Air to a pipette is metered by a groove in a sliding valve stem, and a small seal has to connect the stem's flat to the air channel above it without leaking round the outside. Measured down from the channel plate's face, the seal's gland is 4.3 mm across to a depth of 2.2 mm and continues as a 3.1 mm hole to the greased flat, which is 3.65 mm wide and lies at 4.7 mm when the stem is central in its bore, where it has 0.1 mm of play all round; the channel in the plate is 1.6 mm wide. The stem slides 6 mm under it all day with air at up to 0.3 bar, a shut seal must hold a filled pipette for 30 s without a drop, and drag must stay low because the finger may feel no more than 9 N in all; with four in each controller, 120,000 are needed a year.

Holding a drop asks for pressure on the stem, while a light button asks for little of it. The seal is a silicone tube 5.25 mm long in a 4.7 mm space, so it is squeezed by 0.55 mm, or 10%, while the stem is central. But the seals push the stem down through its 0.1 mm of play, which leaves 0.45 mm, or 9%. That is a low squeeze chosen for drag, and the 30 s hold has to be tested.

The 1.3 mm bore opens into the 1.6 mm channel. The tip narrows to 2.4 mm and lies wholly on the stem's flat. The 2.8 mm body has 0.15 mm of room all round in its hole, so it can bulge as it is shortened.

Air could also pass outside. A rim 4.7 mm across is squeezed 0.2 mm per side in the gland to stop that. Only its crest, about 0.6 mm high, touches the wall, so displaced rubber has somewhere to go above and below.

Compression moulding lets the parting line lie at the rim, away from the tip.

The model, in OpenSCAD:

```openscad
// Port seal. Squeezed endwise between manifold and stem; the narrow crest of its rim seals sideways, with room to bulge above and below.

$fn = 96;

FLAT = 1.4;
SEAL_D = 2.8;
SEAL_RIM = 4.7;
SEAL_BORE = 1.3;
SEAL_SQUEEZE = 0.55;
SEAL_TOP = 6.1;

tip = FLAT - SEAL_SQUEEZE - SEAL_TOP;
r = SEAL_D / 2;
rim = SEAL_RIM / 2;

module seal() {
    rotate_extrude()
        polygon([
            [SEAL_BORE / 2, tip],
            [r - 0.2, tip],
            [r, tip + 0.8],
            [r, -1.5],
            [rim - 0.8, -1.5],
            [rim, -0.9],
            [rim, -0.6],
            [rim - 0.7, 0],
            [SEAL_BORE / 2, 0]
        ]);
}

seal();
```
